The non-return valves of a water pump need a seat ring. Heights are from the floor of the valve's bore, which is 32.5 mm wide and has a 20 mm opening in the floor, in brass.

A steel poppet closes on the ring from above. Its face is part of a ball of 15 mm radius, centred 19.7 mm up when shut, and its disc is 24 mm across; it may lean slightly. A plastic cage stands on the ring at height 6 mm, on feet between 27.3 and 31.6 mm in diameter. The cage has barbs that reach in to 26.3 mm, between heights 7 and 7.7 mm, and must snap onto the ring so that the valve handles as one unit.

Up to 82 bar stands above the shut valve, and none may leak round the ring. Peak flow is 1.3 L/s of water at up to 60 °C. We use 30,000 a year.

The ring seals twice: against the poppet and against the bore. For the poppet I cut a 45 degree cone from 20 to 23 mm. The ball touches it on a 21.2 mm circle, and still does so when it leans. The 20 mm bore continues the opening below without a step.

For the bore, the foot is 28.5 mm across under a 32.3 mm flange. This leaves a room 3.4 mm high for a 28 x 2.5 mm O-ring, squeezed 20%. Pressure also gets under the flange and balances itself there, so it presses the ring down only on the foot's circle, with 8.2 × π/4 × 28.5² = 5.2 kN on 280 mm², or 19 MPa, which the brass floor takes.

The cage stands on the flange. Above it, a 26.2 mm neck under a 27 mm lip catches the barbs, and the lip's tapered top spreads them on the way in. I turn it from 303 stainless tube in one chucking, so cone and foot are true to each other, and passivate it.

The model, in FreeCAD:

```python
"""Valve seat."""

import FreeCAD as App
import Part
from FreeCAD import Vector

SEAT = [(10, 0), (13.75, 0), (14.25, 0.5), (14.25, 3.4), (16.15, 3.4), (16.15, 6), (13.1, 6), (13.1, 8), (13.5, 8), (13.5, 9), (12.9, 10), (11.5, 10), (10, 8.5)]

points = [Vector(r, 0, z) for r, z in SEAT]
profile = Part.Face(Part.makePolygon(points + [points[0]]))
result = profile.revolve(Vector(0, 0, 0), Vector(0, 0, 1), 360)

Part.show(result)
```
